Each pedal has two of these outer bearing races, so 600,000 are needed a year. They go into a soft aluminium body and must stay put for its life.

Heights are from the shoulder that the part stands on, in mm:
- Seat: 20 bore, 7 high, with a 3 radius at the shoulder. The shoulder's own hole is 13.
- Above 7 the bore opens to 20.3, so that the part slides in freely.
- Balls: 13 of 3.175 on a 14.25 circle, centres at 3.04.
- Inner race: 11 across, widening to 16 from 4.7 upward. At the crank end it is a shaft that passes right through.
- At the crank end a seal begins at 9.5.

The balls push outward and toward the shoulder at about 45°. The heavier row carries 850 N. Everything runs in grease.

A thin, hard, even-walled ring suits drawing from strip. I use 16MnCr5, blanked, drawn, pierced and trimmed, then case-hardened and ground on the outside and in the ball track.

The outside is 20.06 mm, a press of 0.06 mm in the seat. Its bottom radius is 3 mm, to match the seat's. Of the 7 mm height, 4 mm is straight wall that grips.

The balls run in the inside corner. Its 1.7 mm radius is a little over the ball's 1.59, which spreads the contact, and it turns the load into both the wall and the floor. The floor stands on the shoulder, so thrust does not rely on the press fit.

The floor is 1.4 mm thick and the wall about 1.3 mm. The bore is 17.5 mm, 0.75 mm clear of the 16 mm part of the shaft. A 12.5 mm hole leaves the same gap round the 11 mm shaft.

The part in OpenSCAD (millimetres):

```openscad
// Cup. The origin lies under its floor, which stands on the shoulder of its seat; the balls run in its inside corner.

$fn = 96;

eps = 0.01;

// for the cups
SEAT_D = 20;
SEAT_R = 3;

CUP_T = 1.4;
CUP_H = 7;
CUP_BORE = 17.5;
CUP_R = 1.7;
CUP_HOLE = 12.5;
CUP_TIGHT = 0.06;

// Cylinder with its bottom edge rounded by r
module round_bottom(d, h, r) {
    rotate_extrude()
        polygon([
            [0, 0],
            for (a = [0 : 360 / $fn : 90])
                [d / 2 - r + r * sin(a), r - r * cos(a)],
            [d / 2, h],
            [0, h]
        ]);
}

module race() {
    translate([0, 0, CUP_T])
        round_bottom(CUP_BORE, CUP_H, CUP_R);
}

module cup() {
    difference() {
        round_bottom(SEAT_D + CUP_TIGHT, CUP_H, SEAT_R);
        race();
        translate([0, 0, -eps])
            cylinder(d = CUP_HOLE, h = CUP_H + 2 * eps);
    }
}

cup();
```
